A tension spring steers the front bogie of a pallet wrapper, and its fixed end needs a holding point on the steel deck. The hook is of 7 mm wire and pulls level, 141 mm above the deck. The pull grows from 0.5 to 1.0 kN as the bogie turns, and its direction then swings 14 degrees to one side. Measured from the pull point, a stack of ballast plates, 80 mm high, begins 53 mm away in the direction of pull and 13 mm away to one side; a cover rail stands 30 mm behind. The machine works in dry warehouses, and 300 are built a year.

A 1.0 kN pull at 141 mm height makes this a short cantilever, loaded mostly in one plane. I stand a 6 mm S235 plate in that plane, laser-cut and welded to the deck.

The foot is 61 mm long and reaches 45 mm toward the spring but only 16 mm back, because the rail is close behind. It tapers to 24 mm at the top, as the moment does. At the foot the pull along the plate gives 137 N m / 3,720 mm3 = 37 MPa. The 14 degree swing adds 34 N m / 366 mm3 = 93 MPa across it. Together that is about 130 MPa, well under the steel's 235.

The 10 mm hole gives the 7 mm hook room to swing, and leaves 7 mm of steel above it.

The part in FreeCAD (millimetres):

```python
"""Spring anchor."""

import FreeCAD as App
import Part
from FreeCAD import Vector

DECK_Z = 279
DECK_T = 8
DECK_TOP = DECK_Z + DECK_T
POST_TOP = 440
SPRING_Z = 428
ANCHOR_T = 6
EYE_EDGE = 10
STEERING_WIRE = 7

top = POST_TOP - DECK_TOP

# the profile lies in (y, z), with y toward the spring
corners = [(45, 0), (EYE_EDGE + 2, top), (-EYE_EDGE - 2, top), (-16, 0)]
points = [Vector(-ANCHOR_T / 2, y, z) for y, z in corners]
anchor = Part.Face(Part.makePolygon(points + points[:1])).extrude(Vector(ANCHOR_T, 0, 0))

# the two top corners are rounded
top_corners = [e for e in anchor.Edges
               if abs(e.CenterOfMass.x) < 1e-6 and abs(e.CenterOfMass.z - top) < 1e-6]
anchor = anchor.makeFillet(3, top_corners)

eye = Part.makeCylinder(STEERING_WIRE / 2 + 1.5, ANCHOR_T + 2,
                        Vector(-ANCHOR_T / 2 - 1, 0, SPRING_Z - DECK_TOP), Vector(1, 0, 0))
anchor = anchor.cut(eye)

result = anchor
Part.show(result)
```
